A small toy robot carries four button cells in its back. This part closes the bay, and a child must not be able to open it without a tool. 200,000 a year.

Datum: middle of the bay, on the flat seat; z up, y outward.
- Opening: 28.8 × 19.6 mm, corners 3.2, with a round-ended ear 7.4 wide that runs up to z = 16.3.
- M2 threaded insert flush with the seat at z = 12.6. The screw has a 4 × 1.6 head and a 1.4 waist 2.2 long, and must stay with the door when undone.
- Window under the skin at the lower edge: 6.4 wide, from z = -9.6 down to -11.8, open up to y = 1.3.
- Cells at x = ±6.6 reach y = 1.7, with a 0.1 ribbon on top. They must not rattle out of place.
- The outside continues the robot's back: y is 3.9 at the middle, 1.9 at x = ±14 and about 3 at the screw.
- It must survive drops from a table.

The door has to lock with one screw, hold the cells down and disappear into a curved back. I mould it in ABS, parted at the flat rim that lies on the seat and gated at the tab, where the mark is hidden.

The outline is 28.4 × 19.2 mm with an ear, which leaves 0.2 mm all round. The outside follows the back's curve. The inside is hollowed to a 1.2 mm wall, since a solid piece up to 3.9 mm thick would sink. The hollow runs on into the ear, 4.6 mm wide and up to 1.2 mm from the screw's well, under the same 1.2 mm skin. If it stopped short of the ear, the plastic between it and the well would be up to 2.7 mm thick, over twice the wall, and would sink beside the screw. The hollow's end follows the well's round, since a straight end would still leave 2.2 mm in the corners; now they are about 1.8 mm thick, where the well's wall runs into the ear's sides.

A tab 6 mm wide and 1.2 mm thick reaches 1.6 mm into the window, so the lower edge needs no second screw. At the top the screw's head lies in a 4.4 mm well on a 1.2 mm floor. The hole there is 1.8 mm: the M2 thread has to be turned through it once, and then the screw hangs on its 1.4 mm waist.

Two ribs, 1 mm wide and 10.8 mm long, stand over the cells at y = 1.9. That leaves 0.1 mm above the ribbon.

The model, in FreeCAD:

```python
"""Battery door. A piece of the back's skin on a flat rim, with a tab below and a sunk M2 screw above.
It is drawn in its place in the robot: the brief's datum lies at x = 0, y = 11.6, z = 43."""

import math
import FreeCAD as App
import Part
from FreeCAD import Vector

THIN = 1.2  # wall, floor of the screw's well, and tab
DRAFT = 1
SKIN_DRAFT = 2
TORSO = [(16.7, 1.6, 5.0, 3.2), (17.0, 3.6, 7.8, 3.4), (17.9, 6.0, 9.6, 3.5), (19.7, 8.8, 10.9, 3.4), (21.6, 11.7, 11.8, 3.2),
         (24.2, 16.1, 12.8, 2.9), (26.4, 18.3, 13.4, 2.7), (30.6, 20.2, 14.3, 2.6), (36.3, 21.9, 15.1, 2.6), (44.0, 22.8, 15.5, 2.6),
         (48.4, 22.5, 15.4, 2.6), (52.2, 21.8, 15.1, 2.7), (56.0, 20.9, 14.6, 2.8), (60.4, 19.8, 13.8, 2.9), (62.2, 18.9, 13.2, 2.9),
         (63.4, 17.3, 12.2, 2.8), (64.1, 14.4, 10.6, 2.7), (64.5, 10.0, 7.5, 2.6)]
CELL_D, CELL_H = 11.6, 5.4
BAY_X = 6.6
BAY_Z = 43
BAY_FLOOR_Y = 1.6
DOOR, DOOR_R, DOOR_SEAT_Y = (28.4, 19.2), 3, 11.6
DOOR_SCREW_Z, DOOR_EAR_R, DOOR_TAB = 55.6, 3.5, (6, 1.6)
DOOR_HOLE_D = 1.8
RIBBON_T = 0.1
CELL_Y = BAY_FLOOR_Y + RIBBON_T + CELL_D / 2
PLAY = 0.1


def inset(rows, wall):
    """The rows of the surface that lies one wall further in."""
    out, signs = [], (1, -1, 1, -1)
    for before, row, after in zip([rows[0], *rows], rows, [*rows[1:], rows[-1]]):
        closing = sum(s * (b - a) for s, a, b in zip(signs, before[1:4], after[1:4])) / 3
        lean = math.atan2(closing, after[0] - before[0])
        out.append((row[0] - wall * math.sin(lean), *(v + s * wall * math.cos(lean) for s, v in zip(signs, row[1:-1])), row[-1]))
    return out


def even(rows, count):
    """Rows at even steps, on smooth curves that pass through the given ones and never overshoot them."""
    steps = [math.hypot(b[0] - a[0], max(abs(v - u) for u, v in zip(a[1:-1], b[1:-1]))) for a, b in zip(rows, rows[1:])]
    rates = [[(v - u) / h for u, v in zip(a, b)] for a, b, h in zip(rows, rows[1:], steps)]
    slopes = [rates[0], *([2 * p * q / (p + q) if p * q > 0 else 0 for p, q in zip(a, b)] for a, b in zip(rates, rates[1:])), rates[-1]]
    run, out = [sum(steps[:i]) for i in range(len(steps) + 1)], []
    for s in (run[-1] * i / (count - 1) for i in range(count)):
        k = min(sum(r <= s for r in run), len(steps)) - 1
        t, h = (s - run[k]) / steps[k], steps[k]
        out.append([(1 + 2 * t) * (1 - t) ** 2 * a + t * (1 - t) ** 2 * h * p + t * t * (3 - 2 * t) * b + t * t * (t - 1) * h * q
                    for a, b, p, q in zip(rows[k], rows[k + 1], slopes[k], slopes[k + 1])])
    return out


def oval(degrees, fullness):
    """A point of the unit oval: fullness 2 is a circle, more is squarer."""
    c, s = math.cos(math.radians(degrees)), math.sin(math.radians(degrees))
    r = (abs(c) ** fullness + abs(s) ** fullness) ** (-1 / fullness)
    return r * c, r * s


def front_half(rows, wall=0.0, count=14):
    """The front half of a body that is parted at y = 0. It has draft from there, and runs on a little past the parting."""
    sections, lean = [], math.tan(math.radians(SKIN_DRAFT))
    for z, x0, x1, y0, fullness in even(inset(rows, wall), count):
        bow = [(1, -0.25), *(oval(a, fullness) for a in range(0, 181, 15)), (-1, -0.25)]
        points = [Vector((x0 + x1) / 2 + ((x1 - x0) / 2 + lean * y0 * v) * u, y0 * v, z) for u, v in bow]
        curve = Part.BSplineCurve()
        curve.interpolate(Points=points, Parameters=[float(i) for i in range(len(points))])
        sections.append(Part.Wire([curve.toShape(), Part.makeLine(points[-1], points[0])]))
    return Part.makeLoft(sections, True, False, False, 8)


def behind(shape):
    """The twin of a front half, behind the parting."""
    return shape.mirror(Vector(0, 0, 0), Vector(0, 1, 0))


TORSO_ROWS = [(z, -half, half, -depth, fullness) for z, half, depth, fullness in TORSO]


def torso(wall=0.0):
    return front_half(TORSO_ROWS, wall, count=36)


def rounded(y, width, height, r, ear=0.0):
    """A rounded rectangle about the bay's middle, at that y; with an ear of that radius round the screw, if any"""
    x, z = width / 2, height / 2
    mid = r * (1 - math.sqrt(0.5))  # from the sharp corner to the middle of its arc, in x and in z

    def at(u, w):
        return Vector(u, y, BAY_Z + w)

    edges = [
        Part.Arc(at(x - r, z), at(x - mid, z - mid), at(x, z - r)).toShape(),
        Part.makeLine(at(x, z - r), at(x, r - z)),
        Part.Arc(at(x, r - z), at(x - mid, mid - z), at(x - r, -z)).toShape(),
        Part.makeLine(at(x - r, -z), at(r - x, -z)),
        Part.Arc(at(r - x, -z), at(mid - x, mid - z), at(-x, r - z)).toShape(),
        Part.makeLine(at(-x, r - z), at(-x, z - r)),
        Part.Arc(at(-x, z - r), at(mid - x, z - mid), at(r - x, z)).toShape(),
    ]
    if ear:
        screw = DOOR_SCREW_Z - BAY_Z
        edges += [
            Part.makeLine(at(r - x, z), at(-ear, z)),
            Part.makeLine(at(-ear, z), at(-ear, screw)),
            Part.Arc(at(-ear, screw), at(0, screw + ear), at(ear, screw)).toShape(),
            Part.makeLine(at(ear, screw), at(ear, z)),
            Part.makeLine(at(ear, z), at(x - r, z)),
        ]
    else:
        edges.append(Part.makeLine(at(r - x, z), at(x - r, z)))
    return Part.Wire(edges)


def door_outline(y, wider=0.0):
    """The battery door with the ear for its screw"""
    return rounded(y, DOOR[0] + 2 * wider, DOOR[1] + 2 * wider, DOOR_R + wider, DOOR_EAR_R + wider)


def hollow_outline(y, wider=0.0):
    """The hollow within the door's walls"""
    return rounded(y, DOOR[0] - 2 * THIN + 2 * wider, DOOR[1] - 2 * THIN + 2 * wider, DOOR_R + 1 + wider)


def ear_outline(y, wider=0.0):
    """The part of the hollow that reaches into the ear"""
    x = DOOR_EAR_R - THIN + wider
    z0, z1 = BAY_Z - wider, DOOR_SCREW_Z + wider
    return Part.makePolygon([Vector(-x, y, z0), Vector(x, y, z0), Vector(x, y, z1), Vector(-x, y, z1), Vector(-x, y, z0)])


def drafted(outline, depth=6):
    """A block on that outline, from the door's seat to the back, with draft"""
    narrower = depth * math.tan(math.radians(DRAFT))
    return Part.makeLoft([outline(DOOR_SEAT_Y), outline(DOOR_SEAT_Y + depth, -narrower)], True, True)


def flared(r, y, depth):
    """A round block about the screw, from that y to the back, that widens with the draft"""
    return Part.makeCone(r, r + depth * math.tan(math.radians(DRAFT)), depth, Vector(0, y, DOOR_SCREW_Z), Vector(0, 1, 0))


door = drafted(door_outline).common(behind(torso()))

hollow = drafted(hollow_outline)
hollow = hollow.fuse(drafted(ear_outline)).removeSplitter()  # the hollow runs on into the ear
hollow = hollow.cut(flared(2.2 + THIN, DOOR_SEAT_Y, 6))  # and leaves a wall round the screw's well
hollow = hollow.common(behind(torso(THIN)))
for x in (BAY_X, -BAY_X):  # ribs that keep the cells down
    rib_y = CELL_Y + CELL_D / 2 + RIBBON_T + PLAY
    hollow = hollow.cut(Part.makeBox(1, 3, 2 * CELL_H, Vector(x - 0.5, rib_y, BAY_Z - CELL_H)))
door = door.cut(hollow)

tab = Part.makeBox(DOOR_TAB[0], THIN, DOOR_TAB[1] + 0.5,
                   Vector(-DOOR_TAB[0] / 2, DOOR_SEAT_Y, BAY_Z - DOOR[1] / 2 - DOOR_TAB[1]))
door = door.fuse(tab).removeSplitter()
door = door.cut(flared(2.2, DOOR_SEAT_Y + THIN, 4))
door = door.cut(Part.makeCylinder(DOOR_HOLE_D / 2, THIN, Vector(0, DOOR_SEAT_Y, DOOR_SCREW_Z), Vector(0, 1, 0)))

result = door.removeSplitter()
Part.show(result)
```
